- Carries the hand lever that slides a jointer's table. Datum: the table's centre line.
- Turns in two reamed 12 mm holes through the table's cast cheeks. Their inner faces are at ±70 mm and their outer faces at about ±89 mm, left as cast.
- The lever's block sits in the middle. It is 25 mm wide with a 12 mm bore, and an M6 set screw in it must drive the shaft.
- The block is already between the cheeks when the shaft goes in from the side.
- Load: about 800 N across the middle, from a 100 N pull on the lever.
- It must not work its way out, and should come out with simple tools.
- Occasional part turns, in dust.
- Yearly need: 1,500.

Because the shaft is pushed in through one cheek, it can have no shoulder. It is a plain bar, 11.95 mm in diameter and 188 mm long, with a retaining clip outside each cheek. It is turned from 11SMnPb30, which cuts cleanly, and blackened.

Each cheek takes 400 N. At the edge of the block, 57.5 mm from the cheek, that bends the shaft with 23 N·m, or about 140 MPa, and about 160 MPa where the flat thins it. Cold-drawn bar carries this.

The clip grooves are 9 mm in diameter and 1.15 mm wide. They start 90.3 mm from the middle, which leaves over 1 mm beside each cheek for variation in the castings.

A flat 10 mm long and 1 mm deep in the middle takes the set screw. It stops the shaft from turning in the block, and keeps the screw's burr below the round so that the shaft can be drawn out.

CAD program (CadQuery, mm):

```python
"""Pivot shaft."""

import cadquery as cq

PLAY = 0.05
PIVOT_D = 12
PIVOT_END = 94
CLIP_Y = 90.3
PIVOT_FLAT = 5

CLIP_GROOVES = [(s * CLIP_Y, s * (CLIP_Y + 1.15)) for s in (-1, 1)]  # for DIN 6799 clips, size 9

shaft = cq.Workplane("XY").cylinder(2 * PIVOT_END, (PIVOT_D - PLAY) / 2).faces("|Z").edges().chamfer(0.5)

for z0, z1 in CLIP_GROOVES:
    groove = cq.Workplane("XY", origin=(0, 0, z0)).circle(PIVOT_D / 2 + 1).circle(9 / 2).extrude(z1 - z0)
    shaft = shaft.cut(groove)

flat = (
    cq.Workplane("XY", origin=(PIVOT_FLAT, 0, 0))
    .box(PIVOT_D - PIVOT_FLAT, 2 * PIVOT_D, 2 * 5, centered=(False, True, True))
)
shaft = shaft.cut(flat)

result = shaft
```
